Over the right rear wheel of a patrol robot lies a folded fender top, open at its outer edge. Close that edge, so that spray stays in and no sharp rim is left beside the tyre.

Datum: x rearward from the wheel's centre, y from the robot's centre line, z from the ground.

- The fender top's outer edge runs through (x, y, z): (-152, 428, 477), (-140, 418, 503), (105, 418, 503), (124, 428, 477), (216, 410, 351), (216, 405, 317). It is 2 mm aluminium.
- A flat skirt ahead of the wheel ends at x -124, z 477, y 428. It is screwed on, and must come off to reach the battery.
- The tyre is 420 mm across and its outer side lies at y 400. It rises 36 mm on its spring.
- The wheel must come off sideways, after it has been let down on its spring.
- Spray, grit and stones. 60 a year.

The edge to be closed leans two ways: inward above 477 mm, and inward again as it falls behind the wheel. Two flat strips follow it, joined by one short fold of about 29 degrees at the rear. One folded blank is easier to place and weld than two loose strips.

It is 2 mm 5052-H32, the same as the fender top, and its outer edges are set back for an outside corner weld. Only the edges along the fender top are welded: the 28 mm that meet the skirt, from x -152 to -124, stay loose, so that the skirt comes off. Paint follows.

The lower edge is free. Over the wheel it runs level at 477 mm, in line with the skirt's top, and stays above the tyre's top of 456 mm at full spring travel. Behind the wheel it slopes down to the fender's tip. That keeps the strips only about 19 to 25 mm wide, so they are stiff without a hem and leave the wheel open to the side. At the tip the inner face stands 3 mm outside the tyre.

Cut square, the free edge would leave two sharp corners beside the tyre. Both are therefore rounded to about 0.5 mm, all along, before painting; about 1 mm of flat stays between them. The model rounds the two straight runs to 1 mm from their ends. Those last millimetres, and the 2 mm end of the fold between the runs, are rounded with a file.

The model, in CadQuery:

```python
"""Rear valance right. Here x runs rearward from the robot's middle, and the wheel's centre is at x 417.5; y and z are the brief's.
The left valance is drawn first, at negative y, and then mirrored."""

from math import degrees, hypot, tan
import cadquery as cq

SHEET = 2
BEND_RADIUS = 2
RIM_ROUND, RIM_STOP = 0.5, 1  # the free edge's corners; the last 1 mm at each end of a run is filed by hand
CUTTER_PLAY = 0.01  # keeps the cutter's flats off the sheet
FENDER_TOP_Y, FENDER_Y, FENDER_TIP_Y = 418, 428, 405
FENDER_Z, STEP_Z = 503, 477
FENDER_REAR_X = 522
REAR_RAMP = (265, 277)
FENDER_TAIL, FENDER_TIP = (633, 351), (633, 317)
SKIRT_TOP = (-277, 293)


def between(a, b, level):
    """Where the line from a to b, each (u, z), passes the height level."""
    return a[0] + (b[0] - a[0]) * (level - a[1]) / (b[1] - a[1])


def on_tail(x, z):
    return (x, -between((FENDER_Y, STEP_Z), (FENDER_TIP_Y, FENDER_TIP[1]), z), z)


def set_back(plane, corners, backs):
    """The outline of a facet on its plane, anticlockwise, with the edge that leaves each corner moved inward by its own distance."""
    points = [plane.toLocalCoords(cq.Vector(*corner)) for corner in corners]
    inward = []
    for p, q in zip(points, points[1:] + points[:1]):
        length = hypot(q.x - p.x, q.y - p.y)
        inward.append(((p.y - q.y) / length, (q.x - p.x) / length))
    outline = []
    for k, p in enumerate(points):
        (a, b), (c, d) = inward[k - 1], inward[k]
        before, after = backs[k - 1], backs[k]
        lean = a * d - b * c
        if abs(lean) > 1e-6:
            outline.append((p.x + (before * d - after * b) / lean, p.y + (a * after - c * before) / lean))
        else:
            outline += [(p.x + a * before, p.y + b * before), (p.x + c * after, p.y + d * after)]
    return outline


def weld_back(normal, other):
    """Setback for an outside corner weld between two facets."""
    return SHEET * tan(normal.getAngle(cq.Vector(*other)) / 2)


def rim_cutter(start, end, normal):
    """Rounds both corners of a facet's free edge, which runs from start to end."""
    side, top = CUTTER_PLAY, CUTTER_PLAY
    return (
        cq.Workplane(cq.Plane(origin=(start + end) / 2, xDir=normal, normal=end - start))
        .moveTo(side, -SHEET / 2)
        .lineTo(SHEET / 2, -SHEET / 2)
        .lineTo(SHEET / 2, SHEET / 2)
        .lineTo(-1.5 * SHEET, SHEET / 2)
        .lineTo(-1.5 * SHEET, -SHEET / 2)
        .lineTo(-SHEET - side, -SHEET / 2)
        .lineTo(-SHEET - side, -RIM_ROUND)
        .tangentArcPoint((-SHEET + RIM_ROUND, top), relative=False)
        .lineTo(-RIM_ROUND, top)
        .tangentArcPoint((side, -RIM_ROUND), relative=False)
        .close()
        .extrude((end - start).Length / 2 - RIM_STOP, both=True)
    )


REAR_KNUCKLE = (between((FENDER_REAR_X, FENDER_Z), FENDER_TAIL, STEP_Z), -FENDER_Y, STEP_Z)
SKIRT_REAR = (SKIRT_TOP[1], -FENDER_Y, STEP_Z)
TAIL_ROOT = (FENDER_REAR_X - 14, -FENDER_Y, STEP_Z)

# Both lips' planes hold the bend line and look outward
rear_plane = cq.Plane(
    origin=(0, -FENDER_Y, STEP_Z), xDir=(1, 0, 0), normal=(0, STEP_Z - FENDER_Z, FENDER_Y - FENDER_TOP_Y)
)
tail_plane = cq.Plane(
    origin=(0, -FENDER_Y, STEP_Z), xDir=(1, 0, 0), normal=(0, FENDER_TIP[1] - STEP_Z, FENDER_TIP_Y - FENDER_Y)
)

# Outward directions of the fender's facets beside the lips
RAMP_OUT = (STEP_Z - FENDER_Z, 0, REAR_RAMP[1] - REAR_RAMP[0])
TOP_OUT = (0, 0, 1)
TAIL_OUT = (FENDER_Z - FENDER_TAIL[1], 0, FENDER_TAIL[0] - FENDER_REAR_X)
TIP_OUT = (1, 0, 0)
SKIRT_OUT = (0, -1, 0)

bend_angle = rear_plane.zDir.getAngle(tail_plane.zDir)
bend_back = (SHEET + BEND_RADIUS) * tan(bend_angle / 2)

rear_outline = set_back(
    rear_plane,
    [
        SKIRT_REAR,
        REAR_KNUCKLE,
        (FENDER_REAR_X, -FENDER_TOP_Y, FENDER_Z),
        (REAR_RAMP[1], -FENDER_TOP_Y, FENDER_Z),
        (REAR_RAMP[0], -FENDER_Y, STEP_Z),
    ],
    [bend_back, *(weld_back(rear_plane.zDir, other) for other in (TAIL_OUT, TOP_OUT, RAMP_OUT, SKIRT_OUT))],
)
tail_outline = set_back(
    tail_plane,
    [TAIL_ROOT, on_tail(*FENDER_TIP), on_tail(*FENDER_TAIL), REAR_KNUCKLE],
    [0, weld_back(tail_plane.zDir, TIP_OUT), weld_back(tail_plane.zDir, TAIL_OUT), bend_back],
)

rear_lip = cq.Workplane(rear_plane).polyline(rear_outline).close().extrude(-SHEET)
tail_lip = cq.Workplane(tail_plane).polyline(tail_outline).close().extrude(-SHEET)

# The bend runs only where both lips reach it
first = tail_outline[0][0]
last = min(rear_outline[2][0], tail_outline[3][0])
bend_start = rear_plane.toWorldCoords((first, bend_back))
bend = (
    cq.Workplane(cq.Plane(origin=bend_start, xDir=(1, 0, 0), normal=rear_plane.yDir * -1))
    .polyline([(0, 0), (last - first, 0), (last - first, -SHEET), (0, -SHEET)])
    .close()
    .revolve(degrees(bend_angle), (0, -SHEET - BEND_RADIUS), (1, -SHEET - BEND_RADIUS))
)

valance = (
    rear_lip.union(bend)
    .union(tail_lip)
    .cut(rim_cutter(rear_plane.toWorldCoords((SKIRT_TOP[1], bend_back)), bend_start, rear_plane.zDir))
    .cut(
        rim_cutter(
            tail_plane.toWorldCoords(tail_outline[0]), tail_plane.toWorldCoords(tail_outline[1]), tail_plane.zDir
        )
    )
)

result = valance.mirror("XZ")
```
